This spring lifts a hand tool on a reel. It works between a shaft, held still, and a drum round it.

The drum's room has a radius of 47.25 and is 34.6 high. The shaft is 16 mm across, with a slot 3 wide whose floor lies 5.6 from the axis and whose middle is 2.35 to one side of it. The drum's wall, about 2.5 thick, has a slit with a rounded edge of 0.85 radius for the outer end. That end must be free to rock as the outer coil leaves the wall.

With the rope in, the torque is set between 1.3 and 2.6 N m by turning the shaft. The drum then makes 6.3 turns, over which the torque should rise by no more than 1.3 N m. Keep a turn in hand at the end. Mass limit: 1 kg. Life wanted: 100,000 pulls, greased. We build 20,000 reels a year, with one spring each.

The room's height sets the strip's width at 34 mm. At 0.6 mm thick and 5.95 m long it fills about half the room and weighs 0.95 kg. Packed on the wall it makes 23.6 turns, wound on the shaft 44.4, so it offers about 21.

The rate is 2π x 206000 x 0.612 / 5950 = 133 N mm a turn. From 2.6 N m the torque rises by 0.83. At the lowest setting many coils still lie idle on the wall, and the estimated rise of 1.4 N m misses the target slightly.

At 3.45 N m the strip sees 3450 / 2.04 = 1690 MPa. That calls for hardened and tempered strip of 2000 to 2200 MPa, and the life must be tested.

It is coiled from the strip. From the free shape, 3.45 N m takes 3450 / 133 = 26 turns, so outside the drum the strip must open to about 16 turns. It then reaches 3.45 N m at 42 turns, with 2 in hand, and comes wound in a keeper band. The model shows it in the drum, at 32 turns. The inner end is bent 90° into a tang for the slot. The outer end is an open hook of 150° on a 1.2 mm radius, which rocks on the slit's edge. Both bends have an inside radius of 0.9 mm, 1.5 times the thickness, at which strip this hard cracks. So each end is softened before it is bent, over the bend only.

The model, in build123d:

```python
"""Power spring, drawn as it lies in the drum with the rope in, not in its free shape."""

from build123d import *

CAVITY_R = 47.25
STRIP_T, STRIP_W = 0.6, 34
TANG_TIP, TANG_BEND = 5.7, 1.2
HOOK_BEND, HOOK_WRAP, HOOK_LEG = 1.2, 150, 0.6  # an open hook, which rocks as the outer coil leaves the barrel
END_CURL = 45  # degrees before the hook in which the free strip keeps the barrel's curve
OPEN_R, OPEN_TURNS, OPEN_PITCH = 10, 19, 1.3
PACK_TURNS, PACK_PITCH = 12, 0.7  # the packed coils touch, and are drawn 0.1 apart
PACK_R = CAVITY_R - PACK_PITCH / 2
PACK = [PACK_R - k * PACK_PITCH / 2 for k in range(2 * PACK_TURNS, -1, -1)]
COIL_RADII = [8.9, 8.4] + [OPEN_R + k * OPEN_PITCH / 2 for k in range(2 * OPEN_TURNS)] + PACK  # at each half turn
*HALF_COILS, END_R = [(a + b) / 2 for a, b in zip(COIL_RADII, COIL_RADII[1:])]
STRIP_MOVES = [COIL_RADII[0] - TANG_BEND - TANG_TIP, (90, TANG_BEND), *[(180, r) for r in HALF_COILS],
               (180 - END_CURL, END_R), (END_CURL, END_R), (-HOOK_WRAP, HOOK_BEND), HOOK_LEG]


def bent(start, moves):
    """The centre line of a bent piece that sets off along +x."""
    with BuildLine() as line:
        at, way = Vector(start), Vector(1, 0)
        for move in moves:
            edge = JernArc(at, way, move[1], move[0]) if isinstance(move, tuple) else Line(at, at + way * move)
            at, way = edge @ 1, edge % 1
    return line.wire()


with BuildPart() as spring:
    with BuildSketch(Plane.YZ.offset(TANG_TIP)):
        with Locations((-TANG_BEND, 0)):
            Rectangle(STRIP_T, STRIP_W)
    sweep(path=bent((TANG_TIP, -TANG_BEND), STRIP_MOVES))

result = spring.part
```
